We need 50,000 a year of the lower pressing piece for a locking welding clamp. It sits on a flat ledge of the jaw carrier, 11 mm wide and running 24.8 mm forward from a shoulder; a key 6 mm wide and 0.8 mm high stands on the ledge's first 10 mm. Measured from that shoulder and the ledge's face, two tips come down from above to 8.1 mm high when shut. They are 11 mm wide, centred 23.5 mm to each side, and reach from 73 to 77 mm forward. Each presses down with 550 N. Sheet held there may lean 3° towards this piece and must reach 60 mm back from the tips without touching it. Leave at least 20 mm open between the two sides for a torch, and stay within 75 mm wide. Expect spatter and rust.

Sheet that leans 3° comes down 60 × tan 3° = 3.1 mm at its far edge, so the contact points must stand well above the rest of the plate. I press a 4.8 mm step into each prong between 59 and 66 mm, which keeps its slope to 34°, and a 0.8 mm pad beyond it. On 4 mm plate that puts the pads 9.6 mm above the ledge and 5.6 mm above the plate behind. The ribs are 1.2 mm high and end 21 mm from the shoulder, where the leaning sheet is still 2.9 mm above the plate, so unloaded it clears them by 1.7 mm. At 550 N each pad sinks about 1.1 mm: 550 × 32.5³ / (3 × 206,000 × 112) = 0.3 mm in the straight prong, and roughly 0.8 mm from the plate behind it, which is 28 mm wide and twists over the 18 mm between ledge and prong: 550 × 60.6² × 18 / (79,000 × 543) = 0.8 mm. That leaves 1.7 - 1.1 = 0.6 mm over the ribs under load. With a 3.2 mm step the sheet would clear them by only 0.1 mm unloaded, and once held it would touch them. The higher pads need the upper tips to stop at 9.7 mm above the ledge, so I ask the upper fork's designer to cut them 1.6 mm shorter; at 8.1 mm they would strike the pads 1.5 mm before the jaws shut.

The outline is 68 mm wide with a 26 mm slot, and the prongs run to 85 mm, past the tips. It is blanked from C45, formed in one stroke, copper brazed to the carrier, then hardened to 47 HRC and nickel plated against rust.

A groove 6.1 mm wide and 0.85 mm deep, coined underneath, fits the key and sets the fork's heading for brazing. The load tips the fork forward, which puts about 55 MPa of tension on the rear of the seam. The steps bend to half a thickness inside, so first pieces are checked for cracks.

CAD program (CadQuery, mm):

```python
"""Lower fork. The carrier's shoulder is at x = 0 and forward is -X; z = 0 is the plate's upper face, so the ledge's face is at z = -4."""

import math
import cadquery as cq

BRAZE_GAP = 0.1
FORK_T, FORK_W, FORK_GAP, FORK_BACK = 4, 68, 26, 27.5
PRONG_Y = (FORK_W + FORK_GAP) / 4
LOWER_REACH, STEP_FROM, STEP_TO, STEP_H, STEP_R = 85, 59, 66, 4.8, 2
KEY_L, KEY_H = 10, 0.8  # a key on the carrier's seat lies in a groove coined under the lower fork
PAD_FROM, PAD_H, RIB_W = 74, 0.8, 10
LOWER_RIB = (45, 30, 1.2)
CARRIER_T = 6
FAR = 60  # beyond every face


def fork_plan(reach):
    plan = (
        cq.Workplane("XY", origin=(0, 0, -FAR))
        .moveTo(-reach, -FORK_W / 2)
        .lineTo(-FORK_W / 2, -FORK_W / 2)
        .threePointArc((0, 0), (-FORK_W / 2, FORK_W / 2))
        .lineTo(-reach, FORK_W / 2)
        .close()
        .extrude(2 * FAR)
    )
    gap = (
        cq.Workplane("XY", origin=(-FORK_BACK - reach, 0, -FAR))
        .slot2D(2 * reach, FORK_GAP)
        .extrude(2 * FAR)
    )
    return plan.cut(gap)


def beads(slot, height, z):
    """A rounded bead on one prong, and its twin on the other; slot(workplane, width) draws its outline."""
    sections = [
        slot(cq.Workplane("XY", origin=(0, 0, z + rise * height)), share * RIB_W).val()
        for share, rise in ((1.1, -0.2), (0.75, 0.6), (0.3, 1))
    ]
    bead = cq.Workplane(obj=cq.Solid.makeLoft(sections))
    return bead.union(bead.mirror("XZ"))


def ribs(reach, sweep, height, z):
    def on_arc(turn):
        angle = math.radians(90 - turn)
        return (-FORK_W / 2 + PRONG_Y * math.cos(angle), PRONG_Y * math.sin(angle))

    def slot(workplane, width):
        return (
            workplane.moveTo(-reach, PRONG_Y)
            .lineTo(-FORK_W / 2, PRONG_Y)
            .threePointArc(on_arc(sweep / 2), on_arc(sweep))
            .offset2D(width / 2)
        )

    return beads(slot, height, z)


def pads(z):
    start, end = -LOWER_REACH - 5, -PAD_FROM

    def slot(workplane, width):
        return workplane.center((start + end) / 2, PRONG_Y).slot2D(end - start + width, width)

    return beads(slot, PAD_H, z)


def lower_form(depth):
    """All that lies more than depth under the lower fork's upper face."""
    lean = depth * math.tan(math.atan2(STEP_H, STEP_TO - STEP_FROM) / 2)
    foot = (-STEP_FROM - lean, -depth)
    head = (-STEP_TO - lean, STEP_H - depth)
    half = FORK_W / 2 + 5
    return (
        cq.Workplane("XZ", origin=(0, half, 0))
        .polyline([(5, -depth), foot, head, (-2 * FAR, STEP_H - depth), (-2 * FAR, -20), (5, -20)])
        .close()
        .extrude(2 * half)
        .edges(cq.selectors.NearestToPointSelector((foot[0], 0, foot[1])))
        .fillet(STEP_R + depth)
        .edges(cq.selectors.NearestToPointSelector((head[0], 0, head[1])))
        .fillet(STEP_R + 2 * FORK_T - depth)
        .union(ribs(*LOWER_RIB, -depth))
        .union(pads(STEP_H - depth))
    )


def key_groove():
    return cq.Workplane("XY", origin=(0, 0, -FORK_T)).box(
        2 * KEY_L + BRAZE_GAP, CARRIER_T + BRAZE_GAP, 2 * KEY_H + BRAZE_GAP
    )


result = (
    lower_form(0)
    .cut(lower_form(FORK_T))
    .cut(key_groove())
    .intersect(fork_plan(LOWER_REACH))
)
```
